The upper body of a pool robot is held to its debris tray by four hand-operated latches. Design one; we need 200,000 a year.

Datum is the hinge pin's axis, which lies across the latch on the upper body. The pin is Ø2.5 x 33 mm, knurled to 2.7 at both ends, and the window around the latch is 27.7 mm wide. The latch must swing outward by 120°.

On the tray, a bar runs parallel to the pin. Its underside is 23.5 mm below the pin, from 1.5 mm inward to 0.9 mm outward, with a 1.6 x 0.8 chamfer on the outer lower edge. The recess behind it is 28.4 mm wide and 6.1 mm deep from the pin. Below the bar, the tray's wall curves away inward.

In the worst lift one latch carries the whole full tray, 30 N. It should open with a finger, in wet hands, and last many summers of sun and chlorine.

The latch has to spring each time it is used, so hook and lever are one acetal moulding.

A thin hook, about 1 mm at its root and 6.2 mm long, passes under the bar. It rises inward at 20°, so a load on the bar pulls the latch further shut. Contact is 2.9 mm from the blade: 30 N x 2.9 mm over a section 26.5 mm wide gives about 20 MPa, well within acetal's strength.

To pass the bar, the hook's tip springs about 0.7 mm. Of the hook's 6.6 mm along its slope, the radius at its root leaves 5.9 mm to bend, so the strain is 1.5 x 0.7 x 1.0 / 5.9², about 3%. Acetal bears that many times, but not at a notch: left sharp, the upper corner between hook and blade could crack with use. So it has a radius of 0.5 mm, half the hook's thickness, which lies wholly below the bar.

The blade runs on to 48.5 mm below the pin. There the tray's wall has curved away, so a fingertip gets behind it and has a lever twice as long as the hook's. The lower end is bevelled inside.

The hole is wider than the knurl and narrows toward the middle, so the pin passes through and the latch swings freely. How firmly it snaps depends on three mouldings, and needs a trial over their tolerances and after ageing in the sun and in chlorinated water. The acetal must be a UV-stabilised copolymer: plain grades turn brittle in sunlight, and chlorine slowly attacks them all.

The model, in CadQuery:

```python
"""Clip."""

import cadquery as cq
import math

FINE_DRAFT = 0.6  # degrees: on ribs, bores and deep cores
SHUT_OFF = 3.5  # degrees, where the halves of a tool shut on each other
BAR_IN = 150
BAR_Z = 52
CLIP_W = 26.5
CLIP_Z = 27
HINGE_R = 151.5
HINGE_Z = 75.5
KNUCKLE_R = 3.8
CLIP_KNURL_D = 2.7
HOOK_L = 6.2
HOOK_NOSE = 0.6
HOOK_T = 0.95
HOOK_ROOT_R = 0.5  # in the upper corner, which is stretched as the hook springs
HOOK_ANGLE = 20


def lean(height, angle):
    return height * math.tan(math.radians(angle))


def polar(radius, angle):
    return radius * math.cos(math.radians(angle)), radius * math.sin(math.radians(angle))


CLIP_IN = KNUCKLE_R - 2.4  # the blade's inner face
HOOK_Z = BAR_Z - HINGE_Z - 0.02 - lean(HINGE_R + CLIP_IN - BAR_IN, HOOK_ANGLE)


def make_clip():
    """Drawn about its pin, with x outward; the hook springs under the tray's bar and rises behind it, so that a load pulls the clip shut."""
    foot, tip = CLIP_Z - HINGE_Z, HOOK_Z + lean(HOOK_L, HOOK_ANGLE)
    nose, heel = CLIP_IN - HOOK_L - HOOK_NOSE, CLIP_IN + 0.6
    web_x, web_z = polar(KNUCKLE_R - 0.05, -90 - HOOK_ANGLE)
    blade = (
        cq.Workplane("XZ")
        .polyline([
            (KNUCKLE_R, 0),
            (KNUCKLE_R, foot),
            (heel, foot + lean(KNUCKLE_R - heel, HOOK_ANGLE + SHUT_OFF)),
            (CLIP_IN, foot + 5),
            (CLIP_IN, HOOK_Z - HOOK_T - 0.1),
            (nose, tip - HOOK_T + 0.3),
            (nose, tip - 0.3),
            (CLIP_IN - HOOK_L, tip),
            (CLIP_IN, HOOK_Z),
            (CLIP_IN, web_z - lean(CLIP_IN - web_x, 2 * HOOK_ANGLE)),
            (web_x, web_z),
            (0, 0),
        ])
        .close()
        .extrude(CLIP_W / 2, both=True)
        .edges(cq.selectors.NearestToPointSelector((KNUCKLE_R, 0, foot)))
        .fillet(0.6)
        .edges(cq.selectors.NearestToPointSelector((CLIP_IN, 0, HOOK_Z)))
        .fillet(HOOK_ROOT_R)
    )
    knuckle = cq.Workplane("XZ").circle(KNUCKLE_R).extrude(CLIP_W / 2, both=True)

    # the pin's bore, drafted from both ends to the middle
    bore_r = (CLIP_KNURL_D + 0.35) / 2
    bore = (
        cq.Workplane("XY")
        .polyline([
            (0, -CLIP_W / 2),
            (bore_r, -CLIP_W / 2),
            (bore_r - lean(CLIP_W / 2, FINE_DRAFT), 0),
            (bore_r, CLIP_W / 2),
            (0, CLIP_W / 2),
        ])
        .close()
        .revolve(360, (0, 0, 0), (0, 1, 0))
    )
    return knuckle.union(blade).cut(bore)


result = make_clip()
```
